The rear half of a swivel drive's vane chamber also carries the hub's main bearing and half of a round clamping slot. z = 0 is the seat of a 126 mm scale ring behind it; forward is positive.
- Chamber: 96 mm bore, from an end wall at z = 4.
- Front half: seats at z = 23.5 with a 122 mm spigot, 2.5 mm long.
- Bearing 25 x 47 x 12 mm at z = -13 to -1, pushed rearward with 750 N.
- Hub: 30 mm diameter where it turns in the end wall, without touching it.
- Scale ring: 88 mm bore, lip inside diameter 79 mm, rear face at z = -19.
- Clamp pieces 9 mm thick, from 27.5 to 43.5 mm radius, have their rear faces at z = -12.5. Each pulls rearward on this part with about 8 kN, against a stop holder that seats on the rear faces of this part and the scale ring at z = -19, so the lip is squeezed between them. Stop tongues run outside 31.1 mm radius.
- Six M6 screws pass at 55.5 mm radius, at 30°, 90° and so on.
- Two 5 mm divider pins at x = ±6.5, y = 39, 3 mm deep.
- Two G1/8 fittings, one each side of a divider reaching 16° from the top; 8 bar.
- Make 600 yearly.

Chamber, bearing seat and register must share one axis, so this is turned from 6061-T6 bar in two chuckings. Two tilted set-ups then add the ports, and the part is anodised.

The outside is 130 mm, which leaves a 17 mm wall round the chamber. That is enough for a G1/8 thread drilled 11 mm deep below its spot face, with a 4 mm hole on into the chamber. The ports sit 20° from the top, so the holes open just beside the divider. About 1.6 mm of metal remains between each port and the nearest screw hole.

A sleeve reaches back to z = -19. It holds the bearing against a circlip in a 49.5 mm groove. Outside, it is undercut to 54 mm behind a 62 mm lip, which forms the inner side of the slot. The undercut is 11 mm long, so the 9 mm clamp pieces slide freely. The circlip groove lies under the thick lip, not the thin undercut.

CAD program (build123d, mm):

```python
"""Rear housing."""

import math
from build123d import *

RING_L = 19
REAR_L = 26
REAR_AT = RING_L
HOUSING_D = 130
EDGE, LEAD = 0.3, 0.5  # broken edges, lead-in chamfers
PILOT_PLAY = 0.05
M6 = dict(d=6, pitch=1, core=5, clear=6.6, head=10, high=6, key=5, sink=11)
G18 = dict(d=9.73, pitch=0.907, core=8.8)  # ISO 228 G1/8
POINT = 140  # drills
BOLT_R = 55.5
RING_BOLTS = range(30, 360, 60)
AIR_D = 4
PORT_TAP = (8.5, 11)
SWIVEL_PORT_Z, SWIVEL_PORT_ANGLE, SPOT_D, SPOT_DEEP = 14.5, 20, 15, 0.8
SLOT_OUT_D = 79
SLOT_IN_D = 62
LIP = 6.5
ROOM_OUT_D, ROOM_IN_D, RING_PILOT = 88, 54, 1.5
CHAMBER_R = 48
REAR_WALL = 4
JOINT_D, JOINT_L, RIM_GAP = 122, 2.5, 0.15  # the halves seat on the register's floor, so the chamber wall has no gap
RAMP, RAMP_L = 0.6, 2.5  # lead-in for lips and O-rings
DOWEL_D = 5
DOWEL_X = 6.5
DOWEL_Y = 39
DOWEL_DEEP = 3
DOWELS = [(-DOWEL_X, DOWEL_Y), (DOWEL_X, DOWEL_Y)]
REAR_BEARING = (25, 47, 12, 32)
REAR_BEARING_AT = 6
REAR_RELIEF_D, RELIEF = 40, 0.5
BIG_CLIP = dict(groove=49.5, slot=1.85, t=1.75, lug=6.4, b=4.4, hole=2.5, gap=7.3)  # DIN 472 47
VANE_SEAT_D = 30


def polar(r, angle):
    return r * math.sin(math.radians(angle)), r * math.cos(math.radians(angle))


def corners(section):
    """Each corner (r, z) or (r, z, chamfer) of a closed section, as its one or two points."""
    out = []
    for k, (r, z, *size) in enumerate(section):
        ends = [section[k - 1][:2], section[(k + 1) % len(section)][:2]] if size else []
        out.append([(r + (a - r) * size[0] / math.dist((a, b), (r, z)), z + (b - z) * size[0] / math.dist((a, b), (r, z))) for a, b in ends] or [(r, z)])
    return out


def half_section(section):
    """The sketch of a turned piece, to revolve about z."""
    with BuildSketch(Plane.XZ) as sketch:
        with BuildLine():
            Polyline(*[p for corner in corners(section) for p in corner], close=True)
        make_face()
    return sketch.sketch


def band(inner_d, outer_d, z, length, *edge):
    """The section of a plain ring or a groove."""
    return [(inner_d / 2, z, *edge), (outer_d / 2, z, *edge), (outer_d / 2, z + length, *edge), (inner_d / 2, z + length, *edge)]


def hole(*steps, pointed=False, mouth=0):
    """A stepped hole from z = 0 down: (diameter, depth) for each step, a drill's point and a chamfered mouth."""
    first = steps[0][0] / 2
    section, top = [(0, 1), (first + mouth, 1)] + [(first + mouth, 0)] * bool(mouth), None
    for d, depth in steps:
        section += [(d / 2, -mouth)] * bool(mouth) if top is None else [(d / 2, -top)]
        section.append((d / 2, -depth))
        top = depth
    section.append((0, -top - pointed * steps[-1][0] / 2 / math.tan(math.radians(POINT / 2))))
    with BuildPart() as cutter:
        revolve(half_section(list(dict.fromkeys(section))), axis=Axis.Z)  # a mouth may reach the first floor
    return cutter.part


def tapped(screw, depths, mouth=EDGE):
    return hole((screw["d"], depths[0]), (screw["core"], depths[1]), pointed=True, mouth=mouth)


def reamed(d, depth):
    return hole((d, depth), (d - 0.2, depth + 0.6), pointed=True, mouth=EDGE)


def on_front(points, z):
    return [Location((x, y, z)) for x, y in points]


def on_rim(r, angle, z, lean=None):
    """A place on the rim whose z points outward, or leans so many degrees from upright."""
    return Plane((*polar(r, angle), z), x_dir=(0, 0, 1), z_dir=(*polar(1, angle if lean is None else lean), 0)).location


def bolt_circle(angles):
    return [polar(BOLT_R, a) for a in angles]


REAR_SEAT_Z = REAR_BEARING_AT + REAR_BEARING[2] - REAR_AT
REAR_HOLE_D, REAR_RIM_Z = VANE_SEAT_D + 0.5, REAR_L - RIM_GAP
REAR_SECTION = [
    (REAR_BEARING[1] / 2, -RING_L, LEAD), (SLOT_IN_D / 2, -RING_L, EDGE), (SLOT_IN_D / 2, -RING_PILOT),
    ((ROOM_OUT_D - PILOT_PLAY) / 2, -RING_PILOT, EDGE), ((ROOM_OUT_D - PILOT_PLAY) / 2, 0), (HOUSING_D / 2, 0, EDGE), (HOUSING_D / 2, REAR_RIM_Z, EDGE),
    (JOINT_D / 2, REAR_RIM_Z, EDGE), (JOINT_D / 2, REAR_L - JOINT_L), (CHAMBER_R + RAMP, REAR_L - JOINT_L), (CHAMBER_R, REAR_L - JOINT_L - RAMP_L), (CHAMBER_R, REAR_WALL),
    (REAR_HOLE_D / 2, REAR_WALL, EDGE), (REAR_HOLE_D / 2, REAR_SEAT_Z + RELIEF), (REAR_RELIEF_D / 2, REAR_SEAT_Z + RELIEF),
    (REAR_RELIEF_D / 2, REAR_SEAT_Z), (REAR_BEARING[1] / 2, REAR_SEAT_Z)]
BIG_CLIP_Z = REAR_BEARING_AT - BIG_CLIP["slot"] - REAR_AT
CLAMP_ROOM_L = RING_L - LIP - RING_PILOT

with BuildPart() as housing:
    revolve(half_section(REAR_SECTION), axis=Axis.Z)
    revolve(half_section(band(ROOM_IN_D, SLOT_OUT_D, LIP - RING_L, CLAMP_ROOM_L)), axis=Axis.Z, mode=Mode.SUBTRACT)  # the T-slot's inner lip
    chamfer(housing.edges().filter_by_position(Axis.Z, LIP - RING_L, LIP - RING_L).filter_by(GeomType.CIRCLE).sort_by(SortBy.RADIUS)[-1], EDGE)
    revolve(half_section(band(REAR_RELIEF_D, BIG_CLIP["groove"], BIG_CLIP_Z, BIG_CLIP["slot"])), axis=Axis.Z, mode=Mode.SUBTRACT)
    with Locations(*on_front(bolt_circle(RING_BOLTS), REAR_L - JOINT_L)):
        add(hole((M6["clear"], REAR_L), mouth=EDGE), mode=Mode.SUBTRACT)
    with Locations(*on_front(DOWELS, REAR_WALL)):
        add(reamed(DOWEL_D, DOWEL_DEEP), mode=Mode.SUBTRACT)
    for side in (-1, 1):  # swivel ports, one on each side of the divider
        with Locations(on_rim(HOUSING_D / 2, side * SWIVEL_PORT_ANGLE, SWIVEL_PORT_Z)):
            add(hole((SPOT_D, SPOT_DEEP), (AIR_D, HOUSING_D / 2 - CHAMBER_R + 1), mouth=LEAD), mode=Mode.SUBTRACT)
        with Locations(on_rim(HOUSING_D / 2 - SPOT_DEEP, side * SWIVEL_PORT_ANGLE, SWIVEL_PORT_Z)):
            add(tapped(G18, PORT_TAP), mode=Mode.SUBTRACT)

result = housing.part
```
